This case holds a vacuum pump's inverter, beneath the pump. Datum: the underside, below the shaft, midway along the case; x toward the pump's front, y away from the operator, z up; mm.

- Hang by four M4 screws from below: (±80,±75), rim at z 56, under a flat lid.
- Panel 148 × 56 at y -83: M3 at x -58, -14, 64, z 5.5.
- Power board, underside z 11: M3 at (-54.5,6.5), (-64,-47), (-26,-47), (64,-47), (-64,32.5), (-64,83), (-5,52), (55,52).
- Cool 32 W through 2 mm pads squeezed 0.5: 44 × 20 at (25,52), top z 5.6; 24 × 20 at (-29,-11), top 7.5, and (-57,47), (-57,68), top 6.
- Air flows beyond y 95; room ends at 130.
- M4 earths: (-26,-59,13); (-85,30,47) from below.
- Wall holes: 8 mm, front (-40,26), rear (±57,49.5); 4.8 mm, rear y 57, -14, -32, -62, z 24.
- 40 °C ambient; 4,000 yearly.

Heat and many fixing points in one piece call for a pressure die casting in A380. The case is a tray, open at the top for the board and on the operator's side for the panel, so the die forms its inside without loose cores. Floor and end walls are about 2.5 mm thick; the far wall thins from 4.1 mm at the floor to 2.7 mm at the rim.

The hot parts lie face down under the board. Four pedestals rise to 4.1, 6.0 and 4.5 mm, each 1.5 mm below its part, which squeezes the soft pads by the required 0.5 mm. The 32 W then spreads through the floor to six fins on the far wall. They stand 20.5 to 26.5 mm out into the air stream.

Eight posts carry the board. The earth post is separate and thicker, with a cored hole so that its thread is sound. Ears at the rim take the hanging screws; a 9 mm thick one takes the outside earth. Holes in the end walls are drilled, since the die would otherwise need moving cores for them.

The part in build123d (millimetres):

```python
"""Drive case."""

from functools import cache
from math import radians, tan
from build123d import *

AXIS = 160  # the shaft above the ground; the case's underside is 10 above it
DRAFT = 1.5
LEG_Y = 94.5
FAN_HOLE = (-40, -124)
DRIVE = (-121, 0, 10)
CASE_X, CASE_Y, CASE_H, CASE_WALL = 74, (-83, LEG_Y), 56, 2.5
CASE_FINS = [(4 + 10 * k, tip) for k, tip in enumerate((115, 119, 121, 121, 119, 115))]
PANEL_SCREWS = [(x, 5.5) for x in (-58, -14, 64)]
CASE_EARS = [(x, y) for x in (-80, 80) for y in (-75, 75)]
POWER_Z = 11
EARTH_POST, MODULE, MODULE_SIZE = (-26, -59), (25, 52), (44.4, 22, 5.4)
POSTS = [(-54.5, 6.5), (-64, -47), (-26, -47), (64, -47), (-64, 32.5), (-64, 83), (MODULE[0] - 30, MODULE[1]), (MODULE[0] + 30, MODULE[1])]  # the first earths the mains filter
RECTIFIER, RECTIFIER_SIZE, BOOSTERS, BOOSTER_SIZE = (-29, -11), (22, 18.5, 3.5), [(-57, 47), (-57, 68)], (21, 16, 5)  # GBU and TO-247 cases, lying under the board
MODULE_PAD, SMALL_PAD, PAD_SQUEEZE = (44, 20, 2), (24, 20, 2), 0.5
TAIL_Y, TAIL_Z = 57, 49.5  # two tails leave the drive's rear wall: the motor's on the fins' side, the thermistor's on the panel's
TIES_Y = (TAIL_Y, -14, -32, -62)
TIE_Z = 24
TIE_HOLE = 4.8
BOND_EAR, BOND_EAR_H = (-85, 30), 9  # takes the earth strap to the housing, far enough from the wall for a driver


def slope(length, angle=DRAFT):
    return length * tan(radians(angle))


PITCHES = {3: 0.5, 4: 0.7, 5: 0.8, 6: 1, 8: 1.25}


def turned(profile, axis=Axis.Z):
    """A solid of revolution: (r, z) points about Z, or (r, x) points about X."""
    with BuildPart() as part:
        with BuildSketch(Plane.XZ if axis == Axis.Z else Plane.YX):
            with BuildLine():
                Polyline(profile, close=True)
            make_face()
        revolve(axis=axis)
    return part.part


def peg(plane, at, r, length, angle=DRAFT):
    """A drafted boss or core pin that narrows from the plane along its normal."""
    return plane.location * Pos(*at) * turned([(0, 0), (r, 0), (r - slope(abs(length), angle), length), (0, length)])


def hole(at, along, d, depth, tap=0, ream=False, sink=0):
    """A drilled hole; tap is the depth of its thread, sink the diameter of its countersink."""
    return {"at": tuple(at), "along": tuple(along), "d": d, "depth": depth, "tap": tap, "ream": ream, "sink": sink}


def drilled(holes):
    """What the drills, taps and reamers take out."""
    cuts = []
    for h in holes:
        r, core = h["d"] / 2, (h["d"] - PITCHES[h["d"]] if h["tap"] else h["d"]) / 2
        thread = [(r, h["tap"]), (core, h["tap"])] if h["tap"] else []
        mouth = [(h["sink"] / 2 + 0.5, -0.5), (r, h["sink"] / 2 - r)] if h["sink"] else [(r, -0.5)]
        cuts.append(Plane(h["at"], z_dir=h["along"]).location * turned([(0, -0.5), *mouth, *thread, (core, h["depth"]), (0, h["depth"] + 0.6 * core)]))
    return cuts


def case_wall(side, y, z):
    """A seat on the case's drafted front (1) or rear (-1) wall; its x points down."""
    return Plane((side * (CASE_X - 0.9 + z / CASE_H), y, z), (0, 0, -1), (side, 0, 0))


FAN_LEAD, MOTOR_LEAD, SENSOR_LEAD = LEADS = [case_wall(1, FAN_HOLE[0], FAN_HOLE[1] + AXIS - DRIVE[2]), *[case_wall(-1, y, TAIL_Z) for y in (TAIL_Y, -TAIL_Y)]]
TIE_SEATS = [case_wall(-1, y, TIE_Z) for y in TIES_Y]
CASE_HOLES = [*[hole((*p, POWER_Z), (0, 0, -1), 3, 8.6, 7.3) for p in POSTS], hole((*EARTH_POST, POWER_Z + 2), (0, 0, -1), 4, 10.2, 8.6), hole((*BOND_EAR, CASE_H), (0, 0, -1), 4, BOND_EAR_H + 3, BOND_EAR_H + 1.5),
              *[hole((*p, CASE_H), (0, 0, -1), 4.5, 6) for p in CASE_EARS], *[hole((x, CASE_Y[0], z), (0, 1, 0), 3, 8, 6.5) for x, z in PANEL_SCREWS],
              *[hole(seat.origin, -seat.z_dir, d, 5) for seats, d in ((LEADS, 8), (TIE_SEATS, TIE_HOLE)) for seat in seats]]
COOLED = [(MODULE, MODULE_SIZE, MODULE_PAD), (RECTIFIER, RECTIFIER_SIZE, SMALL_PAD), *[(at, BOOSTER_SIZE, SMALL_PAD) for at in BOOSTERS]]
PEDESTALS = [(at, (pad[0] - 1, pad[1] - 1), POWER_Z - size[2] - pad[2] + PAD_SQUEEZE) for at, size, pad in COOLED]


@cache
def case_shapes():
    """The finned tray's outside, and the room inside it."""
    with BuildPart() as outside:
        with BuildSketch(Plane.XZ.offset(-CASE_Y[1])):
            Polygon((1 - CASE_X, 0), (CASE_X - 1, 0), (CASE_X, CASE_H), (-CASE_X, CASE_H), align=None)
        extrude(amount=CASE_Y[1] - CASE_Y[0])
        for z, tip in CASE_FINS:
            with BuildSketch(Plane.XZ.offset(-CASE_Y[1])):
                with Locations((0, z)):
                    SlotOverall(2 * CASE_X - 6, 3.6)
            extrude(amount=CASE_Y[1] - tip, taper=1.8)
        with BuildSketch(Plane.XY.offset(CASE_H)):
            with Locations([(0, y) for x, y in CASE_EARS if x > 0]):
                SlotOverall(2 * CASE_EARS[-1][0] + 11, 11)
        extrude(amount=-4, taper=3)
        with BuildSketch(Plane.XY.offset(CASE_H)):
            SlotCenterPoint((-CASE_X, BOND_EAR[1]), BOND_EAR, 10)
        extrude(amount=-BOND_EAR_H, taper=3)
    with BuildPart() as room:
        with BuildSketch(Plane.XY.offset(CASE_WALL)):
            with Locations((0, CASE_Y[1] - CASE_WALL - 1.6)):
                RectangleRounded(2 * (CASE_X - CASE_WALL - 1.2), 200, 2, align=(Align.CENTER, Align.MAX))
        extrude(amount=CASE_H, taper=-1.5)
        add([*[peg(Plane.XY, p, 3.9, POWER_Z, 3) for p in POSTS], peg(Plane.XY, EARTH_POST, 5, POWER_Z + 2, 3)], mode=Mode.SUBTRACT)
        add(peg(Plane.XY.offset(POWER_Z + 2), EARTH_POST, 1.5, -8, 2))  # cored, so that the earth screw's thread is sound
        for at, size, top in [*PEDESTALS, *[((x, CASE_Y[0]), (8, 22), z + 3.5) for x, z in PANEL_SCREWS]]:
            with BuildSketch():
                with Locations(at):
                    RectangleRounded(*size, 2)
            extrude(amount=top, taper=3, mode=Mode.SUBTRACT)
    return outside.part, room.part


outside, room = case_shapes()
with BuildPart() as case:
    add(outside)
    add([room, *drilled(CASE_HOLES)], mode=Mode.SUBTRACT)

result = case.part
```
